This gear links two neighbours in a four-stage mower drive. It turns on a fixed 4 mm pin, with two bronze bushes, 4 x 7 x 4, pressed into it. Heights are from its lower thrust face; the upper washer lies at 11.9 mm.

- It is driven by a 16-tooth pinion, module 0.6, profile shift +0.3, 18.9 mm away, which spans its whole height.
- It drives a 44-tooth wheel, module 0.8, shift -0.3, 23.6 mm away, from 0 to 4.4 mm.
- On the driving side a larger wheel comes within 8.6 mm of the pin's axis, up to a height of 7 mm.
- On the driven side a pinion comes within 15.3 mm of the axis, above 4.4 mm.

It carries 0.30 N m at 307 rpm, and 0.73 N m when the wheel is blocked. It runs in grease. We make 100,000 drives a year, with one in each.

The centres settle the teeth: 2 x 18.9 / 0.6 - 16 = 47 for the wheel, and 2 x 23.6 / 0.8 - 44 = 15 for the pinion. Opposite shifts of 0.3 keep both distances and thicken the small pinion's roots.

The neighbours settle the heights. The wheel starts at 7.6 mm, just above the one beside it, and is 4 mm wide. Its tips reach 14.5 mm, inside the 15.3 mm limit. The whole gear is 11.6 mm long, which leaves 0.3 mm of end play.

At a blocked wheel the pinion's teeth carry 0.73 / 0.006 = 122 N over 4.4 mm, about 115 MPa at the roots. Acetal would break, but hardened sintered steel holds. Pressing also forms both sets of teeth in one stroke, with no room needed for a cutter between them.

The 7 mm bore is ground after hardening, so that the bushes line up. It leaves 1.7 mm under the pinion's roots.

The model, in CadQuery:

```python
"""Second cluster gear. Its lower thrust face lies at Z = -12.7, so the brief's heights are Z + 12.7."""

from math import acos, cos, degrees, pi, radians, sin, tan
import cadquery as cq

STAGES = [(0.6, 12, 33), (0.6, 16, 47), (0.8, 15, 44), (1, 14, 44)]
PRESSURE_ANGLE, SHIFT, THINNING = 20, 0.3, 0.1  # pinions are shifted out, wheels in; in modules
FIRST_WHEEL_SHIFT = 0.4  # for the first stage's wheel only, so not used in this gear
CLUSTER_2_Z = (-12.7, -5.1, -1.1)  # pinion from, wheel from, wheel to
BUSH = (4, 7, 4)


def polar(r, angle, x=0):
    return x + r * cos(radians(angle)), r * sin(radians(angle))


def profile_shift(stage, wheel):
    return -(SHIFT if stage else FIRST_WHEEL_SHIFT) if wheel else SHIFT


def teeth(stage, wheel, z0):
    """Involute teeth. A pinion has a tooth on +X, a wheel a gap on -X."""
    module, count = STAGES[stage][0], STAGES[stage][2 if wheel else 1]
    shift, alpha = profile_shift(stage, wheel), radians(PRESSURE_ANGLE)
    pitch = module * count / 2
    base, tip, root = pitch * cos(alpha), pitch + module * (1 + shift), pitch - module * (1.25 - shift)
    foot, involute = root + module / 4, lambda a: tan(a) - a
    half = lambda r: degrees((pi / 2 + 2 * shift * tan(alpha) - THINNING) / count + involute(alpha) - involute(acos(min(base / r, 1))))
    radii = [foot + (tip - foot) * k / 5 for k in range(6)]
    step = 360 / count
    start = (180 + step / 2) * wheel
    outline = cq.Workplane("XY", origin=(0, 0, z0)).moveTo(*polar(foot, start - half(foot)))
    for k in range(count):
        turn = start + step * k
        outline = (
            outline.spline([polar(r, turn - half(r)) for r in radii[1:]], includeCurrent=True)
            .threePointArc(polar(tip, turn), polar(tip, turn + half(tip)))
            .spline([polar(r, turn + half(r)) for r in radii[-2::-1]], includeCurrent=True)
            .threePointArc(polar(root, turn + step / 2), polar(foot, turn + step - half(foot)))
        )
    return outline.close()


def toothed(stage, wheel, z0, z1):
    return teeth(stage, wheel, z0).extrude(z1 - z0)


stock = 0

low, step, high = CLUSTER_2_Z
cluster = (
    toothed(2, False, low, step)
    .union(toothed(1, True, step, high))
    .faces(">Z")
    .workplane(origin=(0, 0, high))
    .hole(BUSH[1] - 2 * stock)
)

result = cluster
```
